Sixteen flat-bottomed glass tubes, 15 x 85 mm, collect the extracts under a set of cartridges and are then carried away together. They stand at a pitch of 18 across and 22 along. Design what holds them: 300 a year. It stands on a rack floor of 1.52 mm sheet with a square window of 60.6 mm, corners rounded to 6, centred under the tubes, and is lifted out upward between two rails 75 apart. The tubes' undersides must stand 11 mm above the floor, where the probes can just reach the bottom. A flat handle is fixed to the rear face by two 2.9 mm tapping screws, 12 and 45 above the floor. Methanol, acetonitrile and water get spilled on it.

Polypropylene stands up to the named solvents, is light and does not chip glass. The holes are deep and close together, and at 300 a year a mould would not pay, so I mill each block from solid.

It is 55 mm high with holes 44 deep, which leaves the 11 mm floor and holds each tube over half its length. Holes of 15.5 give 0.25 all round and leave 2.5 mm between neighbours. The block is 73.4 wide, 0.8 clear of each rail.

Underneath, a square keel of 60 mm drops into the window with 0.3 to spare and sets the tubes under their cartridges. At 1.2 high it stays above the sheet's lower face, so the block rests on its flat.

The rear wall is the thick one: the block reaches 54 mm behind the middle and 44 before it. The handle's screws enter 8 mm there without reaching a tube.

The model, in build123d:

```python
"""Tube block. Origin on the rack floor's upper face, under the middle of the tubes; +y is to the rear."""

import math
from build123d import *

X, Y, Z = Vector(1, 0, 0), Vector(0, 1, 0), Vector(0, 0, 1)
CUT = Mode.SUBTRACT
TAPPING_PILOT = 2.3


def grid(xs, ys, zs):
    """Every point that the listed coordinates give."""
    xs, ys, zs = [v if isinstance(v, (list, tuple)) else [v] for v in (xs, ys, zs)]
    return [Vector(x, y, z) for x in xs for y in ys for z in zs]


def both(half, middle=0):
    return [middle - half, middle + half]


def row(count, pitch, middle=0):
    return [middle + (k - (count - 1) / 2) * pitch for k in range(count)]


def moved(points, by):
    return [Vector(p) + by for p in points]


PROBE_PITCH = 18
TRACK_W = 75
ROW_PITCH = 22
CARTRIDGES = grid(row(4, PROBE_PITCH), row(4, ROW_PITCH), 0)
TUBE_D = 15
TUBE_BLOCK_H = 55
TUBE_SEAT = 44
TUBE_KEEL = 60
TUBE_KEEL_H = 1.2
TUBE_BLOCK_W, TUBE_BLOCK_YS = TRACK_W - 1.6, (-44, 54)  # it lifts out between the rails with its tubes
GRIP_SCREWS = grid(0, 0, (12, 45))


def frame(point, z_dir=Z, x_dir=None):
    z_dir = Vector(z_dir)
    return Plane(origin=point, z_dir=z_dir, x_dir=x_dir or (Y if abs(z_dir.X) > 0.9 else X))


def level(z=0):
    return frame((0, 0, z))


def shape(*corners):
    """A polygon; a third number rounds that corner."""
    with BuildSketch() as sketch:
        Polygon(*[c[:2] for c in corners], align=None)
        for u, v, *radius in corners:
            if radius and radius[0]:
                fillet(sketch.vertices().sort_by_distance((u, v, 0))[0], radius[0])
    return sketch.sketch


def oblong(u0, u1, v0, v1, r=0):
    return shape((u0, v0, r), (u1, v0, r), (u1, v1, r), (u0, v1, r))


def prism(plane, sketch, depth, mode=Mode.ADD):
    extrude(plane * sketch, amount=abs(depth), dir=plane.z_dir * math.copysign(1, depth), mode=mode)


def lathe(profile, points=((0, 0, 0),), along=Z, mode=Mode.ADD):
    """Revolves (radius, height) corners about an axis through each point."""
    with BuildPart() as turned:
        revolve(Plane.XZ * shape(*profile), Axis.Z)
    with Locations(*[frame(p, along) for p in points]):
        add(turned.part, mode=mode)


def rod(points, along, d, length, mode=Mode.ADD):
    with Locations(*[frame(p, along) for p in points]):
        Cylinder(d / 2, length, align=(Align.CENTER, Align.CENTER, Align.MIN), mode=mode)


def drill(points, along, d, depth):
    rod(points, along, d, depth, CUT)


def drill_blind(points, along, d, depth):
    lathe([(0, 0), (d / 2, 0), (d / 2, depth), (0, depth + 0.3 * d)], points, along, CUT)


def tube_keel(y, play=0):
    return oblong(*both(TUBE_KEEL / 2 + play), *both(TUBE_KEEL / 2 + play, y), 6)


with BuildPart() as holder:
    prism(level(), oblong(*both(TUBE_BLOCK_W / 2), *TUBE_BLOCK_YS, 2), TUBE_BLOCK_H)
    prism(level(), tube_keel(0), -TUBE_KEEL_H)
    drill(moved(CARTRIDGES, Z * TUBE_BLOCK_H), -Z, TUBE_D + 0.5, TUBE_SEAT)
    drill_blind(moved(GRIP_SCREWS, Y * TUBE_BLOCK_YS[1]), -Y, TAPPING_PILOT, 9.5)

result = holder.part
```
